Each axle of our field rover has a centre made of two level plates, 60 mm apart. Please design the plate; one piece should serve both axles, eight a year. Datum: its centre, with y along the rover.

- A box tube 30 mm wide runs along y between the plates, on M6 bolts at (0, ±70) and (0, ±105). On the steered axle it lies only behind the centre, on the two bolts there; ahead, the steering head swings between the plates, and those two holes stay empty.
- Pillars of 16 mm diameter stand at (±45, ±35.5), above and below, on M8 threads through the plate.
- At (±119, 0) a bump stop's M8 stud goes up into a pillar between the plates. It pushes up with at most 3 kN, which both plates share.
- On the steered axle a bearing cup, 55.08 mm outside, is pressed into the centre and pushes sideways with 3.3 kN.

It lives outdoors, in mud and rain.

Everything this plate holds lies in one plane, so it is flat 6061-T6 sheet, laser-cut and anodised. The cup needs a press fit, so its 55 mm seat is cut small and then bored.

The bump stop sets the thickness. It bends the plates about the pillars' edge, 66 mm away, where each plate is 182 mm wide. At 4 mm that gives 3,000 × 66 / (2 × 182 × 4² / 6) = 204 MPa if the full width works, below the 276 MPa yield.

The outermost holes lie on the two axes, so the outline is a diamond of 270 × 240 mm with blunt tips. Straight edges run from tip to tip, and the corners of a rectangle, which would carry nothing, are gone. More than 11 mm of metal remains outside the end holes. The unsteered axle leaves the centre bore empty, which costs nothing and keeps one cutting file for all.

The part in OpenSCAD (millimetres):

```openscad
// Axle plate.

$fn = 96;

// clearance holes
CLEAR_6 = 6.6;
CLEAR_8 = 9;

PLATE_X = 135;
PLATE_Y = 120;
PLATE_TIP = 20;
PLATE_T = 4;
PLATE_BOLTS = [70, 105];
PLATE_R = 8;
PILLAR_X = 45;
PILLAR_Y = 35.5;
PILLARS = [for (i = [1, -1], j = [1, -1]) [i * PILLAR_X, j * PILLAR_Y]];
BUFFER_X = 119;
CUP_D = 55;

eps = 0.01;

// Holes through the plate at the points.
module drill(d, depth, points) {
    for (p = points)
        translate([p[0], p[1], -eps])
            cylinder(d = d, h = depth + 2 * eps);
}

module outline() {
    half = [
        [PLATE_TIP, -PLATE_Y],
        [PLATE_X, -PLATE_TIP],
        [PLATE_X, PLATE_TIP],
        [PLATE_TIP, PLATE_Y]
    ];
    offset(r = PLATE_R)
        offset(delta = -PLATE_R)
            polygon(concat(half, [for (p = half) -p]));
}

module axle_plate() {
    difference() {
        linear_extrude(height = PLATE_T)
            outline();
        drill(CUP_D, PLATE_T, [[0, 0]]);
        drill(CLEAR_8, PLATE_T, PILLARS);
        drill(CLEAR_6, PLATE_T, [for (s = [1, -1], y = PLATE_BOLTS) [0, s * y]]);
        drill(CLEAR_8, PLATE_T, [[BUFFER_X, 0], [-BUFFER_X, 0]]);
    }
}

axle_plate();
```
